A motor's cable enters through a plastic hood screwed to the top of the motor. The gasket seals under that hood, supports the cable and protects its cores where they pass through the metal. Lengths run back from the hood's front face; heights from the gasket's underside.

- Hood rim: 26 x 17.6 mm. The gap under it is 2.1 to 2.5 mm, as the casting below is tapered.
- Two hood feet, 5.4 mm across, 10 mm either side of the middle and 9.3 mm back, must reach the metal.
- Cable: 7.4 mm, centre at 5.1 mm. A rib in the hood presses on it from above, from 4.7 to 6.5 mm back.
- A cable bush fills a gap 12.8 mm wide in front of the hood, and 9.6 mm wide to 4.6 mm behind its face.
- Window in the metal: 13 x 8 mm, corner radius 2.5, centred 12 mm back, wall 4.3 to 4.6 mm. Five 1.6 mm cores pass. At the window's front, the coils' plastic insulator begins 4.7 mm below the top of the metal.
- The metal ends 19.5 mm back.
- IP43; 5,000 a year.

One piece of NBR can do all three jobs, and compression moulding forms it without slides.

The plate is 2.8 mm thick, so a gap of 2.1 to 2.5 mm squeezes it by 0.3 to 0.7 mm. Two 5.4 mm holes let the hood's feet through to the metal, so the screws' force does not crush the rubber. The plate stands 2.2 mm out at each side of the hood and thins to a bevelled edge.

For the cable there is a round bed whose bottom lies at 1.9 mm, while the jacket's underside would be at 1.4. These heights hold where the gap under the hood is 2.5 mm. Under the rib it is 2.2, so the rubber lies 0.3 mm higher and pushes the jacket up by 0.8 mm against the hood's rib.

A sleeve with 1 mm walls hangs 4.6 mm down into the window, leaving 11 x 6 mm for the five cores. That takes it to the wall's inner edge all round, where the cores bend away; a sleeve of 4.2 mm would end 0.1 to 0.4 mm short and leave them to bend over bare metal. Where the wall is thickest the sleeve ends flush with it. The insulator, 0.1 mm further down at the window's front, leaves no room for more, so the window's inner edge in the casting must be deburred all round too, which is asked of the casting's designer. The front is cut away, 12.8 and then 9.6 mm wide, to take the bush.

The part in CadQuery (millimetres):

```python
"""Outlet gasket. z is up from its underside, y runs back from the hood's front face. Its bevelled lip shows all round the hood, and the bush fills the gap in front."""

import cadquery as cq

FRONT_L = 13
WINDOW_W, WINDOW_L, WINDOW_R, WINDOW_Z = 13, 8, 2.5, 11.5
STACK_L = 64.5
STACK_END = FRONT_L + STACK_L
CABLE_D = 7.4
CABLE_Y = 47.2
OUTLET_W = 26
OUTLET_L = 17.6
OUTLET_R = 1
OUTLET_Y, OUTLET_Z = 44.6, 77
OUTLET_SCREW_X = 10
OUTLET_SCREW_AT = 9.3
FOOT_D = 5.4
GASKET_T, GASKET_SQUEEZE, GASKET_SIDE, GASKET_FRONT, GASKET_BACK = 2.8, 0.3, 2.2, 3, 1.5
GASKET_Y = OUTLET_Y + GASKET_SQUEEZE - GASKET_T
ARCH_W = 12.8
SLEEVE_W = 9.6
SLEEVE_L = 4.6
CLAMP_BITE = 0.5
LINING_T, LINING_L = 1, 4.6  # the gasket lines the window to its inner edge, 0.1 clear of the coils' insulator


def pad_outline(z, width, front, back, radius):
    shape = cq.Sketch().rect(width, abs(back - front)).vertices().fillet(radius).reset()
    return shape.moved(cq.Location(cq.Vector(0, (front + back) / 2, z)))


window = STACK_END + WINDOW_Z - OUTLET_Z
foot = (OUTLET_W + 2 * GASKET_SIDE, -GASKET_FRONT, OUTLET_L + GASKET_BACK, 2 * OUTLET_R)
gasket = (
    cq.Workplane("XY")
    .placeSketch(
        pad_outline(0, *foot),
        pad_outline(0.6, *foot),
        pad_outline(GASKET_T, OUTLET_W + 0.8, -1.2, OUTLET_L + 0.3, OUTLET_R),
    )
    .loft(ruled=True)
)
arch = cq.Workplane("XY").center(0, -GASKET_FRONT / 2).rect(ARCH_W, GASKET_FRONT).extrude(GASKET_T)
sleeve = cq.Workplane("XY").center(0, SLEEVE_L / 2).rect(SLEEVE_W, SLEEVE_L).extrude(GASKET_T)
screw_feet = (
    cq.Workplane("XY")
    .pushPoints([(side * OUTLET_SCREW_X, OUTLET_SCREW_AT) for side in (-1, 1)])
    .circle(FOOT_D / 2)
    .extrude(GASKET_T)
)
gasket = gasket.cut(arch.union(sleeve)).cut(screw_feet)

# Bed for the jacket, and the lining of the window
jacket = (
    cq.Workplane("XZ")
    .center(0, CABLE_Y + CLAMP_BITE - GASKET_Y)
    .circle(CABLE_D / 2)
    .extrude(-window)
)
lining = (
    cq.Workplane("XY")
    .placeSketch(pad_outline(0, WINDOW_W, window - WINDOW_L / 2, window + WINDOW_L / 2, WINDOW_R))
    .extrude(-LINING_L)
)
opening = (
    cq.Workplane("XY")
    .placeSketch(
        pad_outline(
            -LINING_L,
            WINDOW_W - 2 * LINING_T,
            window - WINDOW_L / 2 + LINING_T,
            window + WINDOW_L / 2 - LINING_T,
            WINDOW_R - LINING_T,
        )
    )
    .extrude(LINING_L + GASKET_T)
)
gasket = gasket.cut(jacket).union(lining).cut(opening)

result = gasket
```
